- Socket that holds a fog column upright on a tank cover; cleaners pull the column out to fill the tank.
- Datum: column axis, z = 0 on the cover's top.
- Column: PVC pipe, 75 outside, 70 inside. It must seal, come out by hand, and go back only in set directions: its lower end has four round notches, 4.5 wide and centred 1 above the pipe's end, for a 4 mm pin.
- Worst load: 70 N sideways, 487 mm above the cover.
- Cover: 2.5 thick, hole 88.6, four holes for 2.9 screws from below on a 53 radius, midway between the directions of the notches.
- Condensate must run back into the tank.
- Room: below the cover down to z = -19, where a float rises; above it, 140 in diameter.
- Chlorinated fog, daily handling. 120 a year.

At 120 a year a round part with a seal groove belongs on a lathe. I turn it from hollow PVC bar, which stands the fog as the pipe does.

The socket is 40 mm deep and 75.4 mm in bore. A 70 N push makes about 33 N m at its middle, so the pipe bears with roughly 1.2 kN near each end. The wall is therefore 11 mm thick at the mouth. From there a cone widens to a 125 mm foot, which spreads the load on the cover and gives the screws 12 mm deep pilot holes.

A neck of 88 mm reaches 16 mm below the cover's top face. It lets the socket start 8 mm below that face, so less stands above. The bore below the seat is 70 mm, flush with the pipe, and drops run straight down.

A groove of 80.3 mm takes a 3 mm O-ring with 12% squeeze, light enough to pull by hand once greased. The pin's hole is reamed to 3.95 mm for a press fit, 1 mm above the seat.

The part in build123d (millimetres):

```python
"""Collar."""

import math
from build123d import *

COLLAR_D, COLLAR_TOP_D, COLLAR_H, COLLAR_RIM, COLLAR_R = 125, 98, 32, 14, 4
COLLAR_NECK_D, COLLAR_NECK_H, COLLAR_SOCKET, COLLAR_SCREW_R, COLLAR_PILOT = 88, 16, 40, 53, 12
O_RING_Z = 20
GROOVE_W = 4
GROOVE_D = 80.3
KEY_HOLE = 3.95
KEY_L = 10
KEY_UP = 1
COLUMN_D, COLUMN_T = 75, 2.5  # EN 1452 pipe
ON = Align.CENTER, Align.CENTER, Align.MIN


def ring(radius, count, start=0, at=(0, 0)):
    turns = [math.radians(start + 360 * k / count) for k in range(count)]
    return [(at[0] + radius * math.cos(a), at[1] + radius * math.sin(a)) for a in turns]


def rounded(points):
    """A closed outline through (u, v) or (u, v, corner radius)."""
    with BuildSketch(mode=Mode.PRIVATE) as outline:
        with BuildLine():
            Polyline(*[p[:2] for p in points], close=True)
        make_face()
        for u, v, radius in (p for p in points if len(p) == 3):
            fillet(outline.vertices().sort_by_distance((u, v, 0))[0], radius)
    face = outline.face()
    return face if face.normal_at().Z > 0 else -face


def turned(profile):
    """A body of revolution about z from (radius, z) or (radius, z, corner radius)."""
    with BuildPart(mode=Mode.PRIVATE) as body:
        with BuildSketch(Plane.XZ):
            add(rounded(profile))
        revolve(axis=Axis.Z)
    return body.part


PILOT = 2.3  # for 2.9 tapping screws
COLLAR_SCREWS = ring(COLLAR_SCREW_R, 4, 45)
SOCKET_R, KEY_Z = COLUMN_D / 2 + 0.2, COLLAR_H - COLLAR_SOCKET + KEY_UP
KEY_PLANE = Plane((0, COLLAR_NECK_D / 2, KEY_Z), z_dir=(0, -1, 0))
COLLAR_OUTSIDE = [(COLLAR_TOP_D / 2, COLLAR_H, COLLAR_R), (COLLAR_D / 2, COLLAR_RIM, COLLAR_R), (COLLAR_D / 2, 0)]

seat, bore = COLLAR_H - COLLAR_SOCKET, COLUMN_D / 2 - COLUMN_T
with BuildPart() as collar:
    add(turned([*COLLAR_OUTSIDE, (COLLAR_NECK_D / 2, 0), (COLLAR_NECK_D / 2, 1 - COLLAR_NECK_H), (COLLAR_NECK_D / 2 - 1, -COLLAR_NECK_H), (bore, -COLLAR_NECK_H),
                (bore, seat), (SOCKET_R, seat), (SOCKET_R, COLLAR_H - 1), (SOCKET_R + 1, COLLAR_H)]))
    with Locations((0, 0, O_RING_Z)):
        Cylinder(GROOVE_D / 2, GROOVE_W, mode=Mode.SUBTRACT)
    with Locations(*COLLAR_SCREWS):
        Cylinder(PILOT / 2, COLLAR_PILOT, align=ON, mode=Mode.SUBTRACT)
    with Locations(KEY_PLANE):
        Cylinder(KEY_HOLE / 2, KEY_L, align=ON, mode=Mode.SUBTRACT)

result = collar.part
```
